- Supports an upright gear motor, shaft down, inside a steel channel column. The motor swings a gate that releases basketballs.
- Datum: the motor's axis, 35 mm in front of the channel's inner back face. The channel is 134 mm wide inside, with 3 mm inside corner radii, and open at the front, 45 mm ahead of the axis.
- Motor: 42 mm across, 0.7 kg; centring boss 25 mm across and 2.5 mm high; 8 mm shaft; four M4 threads on a 32 mm circle, at 45° to the front.
- A net ring passes just above the motor, so the motor can't be lowered in. It must enter from the front, raised by about 3 mm.
- Torque: up to 5.3 N m.
- 600 a year, to be serviced with hand keys.

The way in decides the shape. The motor comes from the front with its shaft already hanging below the shelf, so a 9 mm slot runs from the front edge to the middle for the 8 mm shaft. Raised by 3 mm, the 2.5 mm boss clears the plate. It then drops into a 25.3 mm hole, which centres the motor.

The shelf is a flat plate of 4 mm S235, laser-cut, 134 mm wide and 61 mm deep. It fills the channel from side to side and is welded in. Its rear corners are cut off by 8 mm, to clear the channel's bend radii.

Four 4.5 mm holes take the motor's screws from below. At 5.3 N m each screw holds 5.3 / (4 × 0.016) = 83 N, little for M4. The front edge ends 19 mm inside the channel's mouth.

The model, in OpenSCAD:

```openscad
// Motor shelf.

$fn = 96;

CLEAR_4 = 4.5;  // clearance hole for M4
COLUMN_X = -208;
COLUMN_W = 140;
COLUMN_T = 3;
GATE_X = -170;
SHELF_PLAY = 0.8;
MOTOR_SHELF_T = 4;
GATE_MOTOR_BOLTS = [for (a = [45:90:315]) 16 * [cos(a), sin(a)]];
GATE_MOTOR_SHAFT = 8;  // shaft diameter
GATE_MOTOR_BOSS = 25;  // centring boss diameter

SHELF_W = COLUMN_W - 2 * COLUMN_T - SHELF_PLAY;
SHELF_REAR = COLUMN_X + COLUMN_T - GATE_X;
SHELF_FRONT = 26;
SHELF_CHAMFER = 8;

eps = 0.01;

module holes(places, d) {
    for (p = places)
        translate(p) circle(d = d);
}

module outline() {
    y = (SHELF_W + SHELF_PLAY) / 2;
    c = SHELF_CHAMFER;
    polygon([
        [SHELF_REAR + c, -y],
        [SHELF_FRONT, -y],
        [SHELF_FRONT, y],
        [SHELF_REAR + c, y],
        [SHELF_REAR, y - c],
        [SHELF_REAR, -y + c]
    ]);
}

module shelf() {
    difference() {
        linear_extrude(MOTOR_SHELF_T) outline();
        translate([0, 0, -eps])
            linear_extrude(MOTOR_SHELF_T + 2 * eps) {
                circle(d = GATE_MOTOR_BOSS + 0.3);
                // the motor's shaft slides in here, under the net ring
                translate([0, -(GATE_MOTOR_SHAFT + 1) / 2])
                    square([30, GATE_MOTOR_SHAFT + 1]);
                holes(GATE_MOTOR_BOLTS, CLEAR_4);
            }
    }
}

shelf();
```
